On either side of a toy robot's neck we want what looks like a pair of small hydraulic rams, purely for show. There is a 2 mm gap between the chest's flat front face and the foot of the neck, and two 2.4 mm ribbed pegs cross it, one 4.4 mm above the other. Measured from the lower peg, the chest's top edge is 7.6 mm up, and above the gap the rocking head comes down to 14 mm up. The neck itself is about 4 mm wide. Nothing loads the piece except a child's fingers during building, and it should need no fastening step of its own.

With no load to carry, the question is how to hold two slim struts without giving the child two tiny loose parts. Both grow from one 2 mm plate that fills the gap. The neck's pegs pass through two holes in it, so fitting the neck traps it, and two pegs keep it from turning.

Each strut leans out 26 degrees to stand clear of the neck. It starts at 1.9 mm diameter, which stays within the gap, and steps up to 3.6 mm only where it rises past the chest's top edge; the step also makes it read as a rod entering a cylinder. The tips end about 12 mm above the lower peg, some 2 mm under the head's lowest swing above them. It is moulded in ABS, parted in the plane of the struts, so the round steps come out without slides.

The model, in build123d:

```python
"""Neck struts, in the robot's own axes: z is up, the lower peg lies at x = 0, z = 104, and the chest's front face at y = -7, with the neck ahead of it toward -y."""

import math
from build123d import *

DRAFT = 1
BORE_DRAFT = 0.5
LEAD = 0.3  # lead-in on pegs, sockets and bores
SMALL_PEG = 2.4
CHEST_FRONT = -7
NECK_PEGS = (104, 108.4)
PLANES = {"X": (Plane.YZ, 1), "Y": (Plane.XZ, -1), "Z": (Plane.XY, 1)}


def point(axis, at, level):
    """The point of the view along an axis, at a level on that axis."""
    plane, sign = PLANES[axis]
    return plane.from_local_coords((*at, sign * level))


def outline(*corners):
    """A flat sketch; a corner's third number is its radius, and ("arc", u, v) bows the side through that point."""
    ends = [c for c in corners if c[0] != "arc"]
    edges = []
    for a, b in zip(ends, ends[1:] + ends[:1]):
        via = corners[(corners.index(a) + 1) % len(corners)]
        edges.append(Edge.make_three_point_arc(a[:2], via[1:], b[:2]) if via[0] == "arc" else Edge.make_line(a[:2], b[:2]))
    face = Face(Wire(edges))
    for corner in ends:
        if len(corner) > 2:
            face = face.fillet_2d(corner[2], [face.vertices().sort_by_distance((*corner[:2], 0))[0]])
    return face


def symmetric(*half):
    """A sketch from its right half."""
    return outline(*half, *((-c[0], *c[1:]) for c in reversed(half) if c[0]))


def slab(axis, sketch, start, end, widest=None, draft=DRAFT):
    """A sketch extruded along an axis, drafted away from its widest level (start, unless given)."""
    plane, sign = PLANES[axis]
    low, high = sorted((sign * start, sign * end))
    mid = min(max(sign * (start if widest is None else widest), low), high)
    sides = []
    for to in (low, high):
        if abs(to - mid) > 1e-6:
            side = Solid.extrude(sketch.moved(Pos(0, 0, mid)), (0, 0, to - mid))
            if draft:
                side = side.draft([f for f in side.faces() if abs(f.normal_at().Z) < 0.5], Plane((0, 0, mid), z_dir=(0, 0, to - mid)), draft)
            sides.append(side)
    return (sides[0].fuse(sides[1]) if sides[1:] else sides[0]).moved(plane.location)


def turned(a, b, profile):
    """A revolve about the line from a toward b; profile: (diameter, distance from a)."""
    a, b = Vector(a), Vector(b)
    corners = [(0, 0, profile[0][1]), *((d / 2, 0, s) for d, s in profile), (0, 0, profile[-1][1])]
    return Solid.revolve(Face(Wire.make_polygon(corners)), 360, Axis.Z).moved(Plane(a, z_dir=b - a).location)


def round_of(axis, at, profile):
    """A revolve along an axis; profile: (diameter, level)."""
    return turned(point(axis, at, 0), point(axis, at, 1), profile)


def taper(length, draft):
    return 2 * abs(length) * math.tan(math.radians(draft))


def socket(axis, at, d, mouth, floor, draft=BORE_DRAFT):
    """Drafted like the peg that it takes."""
    way = math.copysign(LEAD, floor - mouth)
    return round_of(axis, at, [(d + 2 * LEAD, mouth), (d - taper(2 * LEAD, draft), mouth + way), (d - taper(floor - mouth + way, draft), floor)])


def cut(*tools):
    add(list(tools), mode=Mode.SUBTRACT)


def join(*features):
    add(list(features))


NECK_FRONT = CHEST_FRONT - 2

y = CHEST_FRONT - 1
with BuildPart() as struts:
    join(slab("Y", symmetric((2.4, 101.8), (3.4, 106), (5.4, 109), (4.2, 111), (0, 110.4)), NECK_FRONT, CHEST_FRONT, y))
    for side in (-1, 1):
        join(turned((side * 3.8, y, 109.4), (side * 7, y, 116), [(1.9, 0), (1.9, 2.9), (3.6, 3.2), (3.6, 6.4), (2.8, 6.8)]))
    cut(*(socket("Y", (0, z), SMALL_PEG, NECK_FRONT, 0) for z in NECK_PEGS))

result = struts.part
```
